- Joins two guide plates to a rail of a toy claw, one plate in front and one behind, so that they trap a slider between them.
- Datum: front face of the front plate; depths run backward from it.
- Front plate, 0 to 3 mm, and rail, 3 to 6 mm: each has a slot 15.92 × 2.92 mm, with a nib in each end that narrows the length to 15.7 mm.
- Rear plate, 3 mm thick: a slot 11.92 × 2.92 mm, narrowed to 11.7 × 2.7 mm at nibs. However hard a child presses, its front face must stop at 6.4 mm, or the slider is pinched.
- The front plate must not come off forward. The slider levers at the rear plate with about 25 N (an estimate).
- Pushed in by a five-year-old's fingers, without tools or glue.
- Two per claw, 20,000 a year.

The rear plate needs a positive stop, and the shorter rear slot gives room for one. The key's 16 mm stem ends in two shoulders, each 2 mm wide, at 6.4 mm under the head. Only a 12 mm tenon goes on through the rear plate. The plate lands on the shoulders, however hard it is pressed.

It is a flat piece of 3 mm plywood, cut by laser, with the face grain along the stem so that the tenon doesn't snap off across the grain.

The head is 19 mm long and 4.5 mm high, with rounded corners. It overhangs the stem by 1.5 mm at each end, which holds the front plate and gives a thumb something to push.

The tenon has 0.5 mm bevels, and the key is 9.9 mm long under the head, so that these bevels come right through the rear plate and the full width grips. The shoulders' outer corners have 0.3 mm bevels to start the stem in its slots.

CAD program (FreeCAD, mm):

```python
"""Guide key. Origin under the head; the stem points to -y."""

import FreeCAD as App
import Part
from FreeCAD import Vector

T = 3  # basswood plywood, for every wooden piece; set it to each batch's gauged thickness, and all fits follow
GUIDE_PLAY = 0.4  # of the slider between its guide plates
LEAD_IN, STEP_LEAD_IN = 0.5, 0.3  # bevels on the tenon's end, and on the shoulders' outer corners
KEY_W, TENON_W = 16, 12  # the stem in front plate and rail, and its tenon in the rear plate
KEY_HEAD_L, KEY_HEAD_H, KEY_HEAD_R = 19, 4.5, 2.5
KEY_STEP = 2 * T + GUIDE_PLAY  # head to shoulders: a rear plate pressed home on these leaves the slider its play
KEY_L = KEY_STEP + T + LEAD_IN  # the tenon's bevels come right through the rear plate

# right half of the outline, from the head down to the tenon's end
half = [
    (KEY_HEAD_L / 2, KEY_HEAD_H),
    (KEY_HEAD_L / 2, 0),
    (KEY_W / 2, 0),
    (KEY_W / 2, -KEY_STEP + STEP_LEAD_IN),
    (KEY_W / 2 - STEP_LEAD_IN, -KEY_STEP),
    (TENON_W / 2, -KEY_STEP),
    (TENON_W / 2, -KEY_L + LEAD_IN),
    (TENON_W / 2 - LEAD_IN, -KEY_L),
]
points = [Vector(x, y, -T / 2) for x, y in half]
points += [Vector(-x, y, -T / 2) for x, y in reversed(half)]
outline = Part.makePolygon(points + points[:1])
key = Part.Face(outline).extrude(Vector(0, 0, T))

# the head's top corners: the upright edges, centred on z = 0
corners = [e for e in key.Edges
           if abs(e.CenterOfMass.z) < 0.01 and abs(e.CenterOfMass.y - KEY_HEAD_H) < 0.01]
key = key.makeFillet(KEY_HEAD_R, corners)

result = key
Part.show(result)
```
